Floor and backbone of a bench shaker. (x,y) in mm from the table's middle, y rearward.

- Housing inside: 352 wide, rear y=177, front arc radius 717 about (0,521.5). The front panel's gutters reach down to the plate's underside at (±98,-188.5), each within a 14 mm circle.
- Foot nuts, shank 10.5: (±153,±157)
- Crank support at (0,5): four M4 on radius 18, on the axes; its bearing, 28 across, rests on the plate; the shaft's end and clip below it are 18.5 across
- From below, M5 posts: (100,-94), (100,-68), (-100,78), (-100,104)
- From below, M4: motor (-138±20,5±33); covers (±167,±115), (±63.5,-172)
- From below, M3 lock: (0,113.5±8)
- From above, M3: supply (135±21,±49.5); sensor (35.9,92.9), (52.7,84)
- From above, M4 bracket: (45±48,164)
- Standoffs, shank 4.2: (±65,-120±25)
- Earth studs, 4: (118,140), (-140,140)
- Cable mounts, 4.8: (124,100), (168,±45), (143,-95), (72,95), (102,35), (102,-22), (78,-64), (-112,-72), (-100,140)
- Carries 12 kg; each post adds 7.5 N m. At most 4.5 kg. Damp benches. 2,000 yearly.

Everything in the machine takes its position from this plate, so one flat piece with all its holes is the simplest answer. At 2,000 a year a laser cuts the outline and larger holes without a tool. The small threads and the holes for pressed-in hardware are drilled.

I choose mild steel, 4 mm thick. It weighs about 4.0 kg (127,800 mm² x 4 x 7.85 g/cm³), inside the limit, and the weight helps a shaking machine to stand still. Four millimetres also gives M3 and M4 screws enough thread directly in the plate, so supply, sensor and bracket need no nuts. Zinc plating protects it on damp benches.

The outline follows the housing's inside with 0.5 mm of play. Two 17 mm round notches in the front edge let the gutters drain to the bench. The 24 mm bore under the crank clears the shaft's end and clip, yet leaves a seat under the bearing's outer ring.

The model, in CadQuery:

```python
"""Base plate."""

import math
import cadquery as cq

WIDTH, FRONT, BACK, BOW_R = 358, -198.5, 180, 720
WALL = 3
DRAINS = [(-98, -188.5), (98, -188.5)]
DRAIN_D = 17
HOUSING_BOSSES = [(x, y) for x in (-167, 167) for y in (-115, 115)]
PANEL_BOSSES = [(-63.5, -172), (63.5, -172)]
BASE_T = 4
FEET = [(x, y) for x in (-153, 153) for y in (-157, 157)]
THROW = 5
CUP_BORE = 24
CUP_PITCH_R = 18
WEIGHT_R = 51
FLAG_ANGLE = 30
FLAG_REACH = 45
LOCK_Y = 113.5
LOCK_SCREWS = [(0, -8), (0, 8)]
MOTOR_X = -138
MOTOR_POSTS = [(x, y) for x in (-20, 20) for y in (-33, 33)]
BARRIER_SCREWS = [(0, -9.5), (0, 9.5)]
INDEX_BARRIER_R = 94.5
SPAN = 144
GRIP = 12
BAR_X = 90
POST, POST_SCREWS = (16, 40), [(0, -13), (0, 13)]
OUTER_X = BAR_X + 1.5 * GRIP
POST_AT = (OUTER_X - POST[0] / 2, (GRIP - SPAN - POST[1]) / 2)
CONTROL_Y = -120
CONTROL_SCREWS = [(x, y) for x in (-65, 65) for y in (-25, 25)]
SUPPLY_X, SUPPLY_SCREWS = 135, [(x, y) for x in (-21, 21) for y in (-49.5, 49.5)]
REAR_X = 45
REAR_Y = 175
REAR_SCREWS = [(-48, -11), (48, -11)]
EARTH_STUDS = [(118, 140), (-140, 140)]  # for the inlet, and for the lead to the table
TIES = {"inlet": (124, 100, -35), "supply": (168, 45, 90), "side": (168, -45, 90), "switch": (143, -95, 60), "rear": (72, 95, -45),
        "middle": (102, 35, 90), "aisle": (102, -22, 90), "front": (78, -64, 55), "motor": (-112, -72, -40), "strap": (-100, 140, 0)}


def at(x, y):
    return cq.Location((x, y, 0))


def turn(angle):
    return cq.Location((0, 0, 0), (0, 0, 1), angle)


def spread(place, points):
    """A pattern of points, laid on a place."""
    return [place * at(*p) for p in points]


def both(*places, about=at(0, 0)):
    """These places, and the same half a turn round; about the table's middle, or the crank's axis."""
    return [about * turn(a) * p for a in (0, 180) for p in places]


def on_circle(radius, angles):
    return [(radius * math.cos(math.radians(a)), radius * math.sin(math.radians(a))) for a in angles]


AXIS = at(0, THROW)
MOTOR_AT = AXIS * at(MOTOR_X, 0)
FLAG_TIP = (FLAG_REACH * math.cos(math.radians(FLAG_ANGLE)), WEIGHT_R + FLAG_REACH * math.sin(math.radians(FLAG_ANGLE)))
INDEX_BARRIER = AXIS * turn(math.degrees(math.atan2(FLAG_TIP[1], FLAG_TIP[0]))) * at(INDEX_BARRIER_R, 0)
CUP_SCREWS = on_circle(CUP_PITCH_R, range(0, 360, 90))


def plan(inset):
    """The housing's outline at its lower edge."""
    x, back = WIDTH / 2 - inset, BACK - inset
    corner = FRONT + BOW_R - math.sqrt((BOW_R - inset) ** 2 - x ** 2)
    return (
        cq.Workplane("XY")
        .moveTo(x, back)
        .lineTo(-x, back)
        .lineTo(-x, corner)
        .threePointArc((0, FRONT + inset), (x, corner))
        .close()
    )


BASE_CUT = {CUP_BORE: [AXIS], 5.5: both(*spread(at(*POST_AT), POST_SCREWS), about=AXIS),
            4.8: spread(AXIS, CUP_SCREWS) + spread(MOTOR_AT, MOTOR_POSTS) + spread(at(0, 0), HOUSING_BOSSES + PANEL_BOSSES + [p[:2] for p in TIES.values()])}
BASE_DRILLED = {3.4: spread(at(0, LOCK_Y), LOCK_SCREWS), 4.2: spread(at(0, CONTROL_Y), CONTROL_SCREWS),
                4: spread(at(0, 0), EARTH_STUDS), 10.5: spread(at(0, 0), FEET)}
BASE_TAPPED = {3: spread(INDEX_BARRIER, BARRIER_SCREWS) + spread(at(SUPPLY_X, 0), SUPPLY_SCREWS),
               4: spread(at(REAR_X, REAR_Y), REAR_SCREWS)}

base = (
    plan(WALL + 0.5)
    .extrude(BASE_T)
    .edges("|Z")
    .fillet(3)
    .pushPoints(DRAINS)  # the panel's gutter ends here
    .circle(DRAIN_D / 2)
    .cutThruAll()
)
for d, places in [*BASE_CUT.items(), *BASE_DRILLED.items(), *BASE_TAPPED.items()]:
    base = base.pushPoints(places).circle(d / 2).cutThruAll()

result = base
```
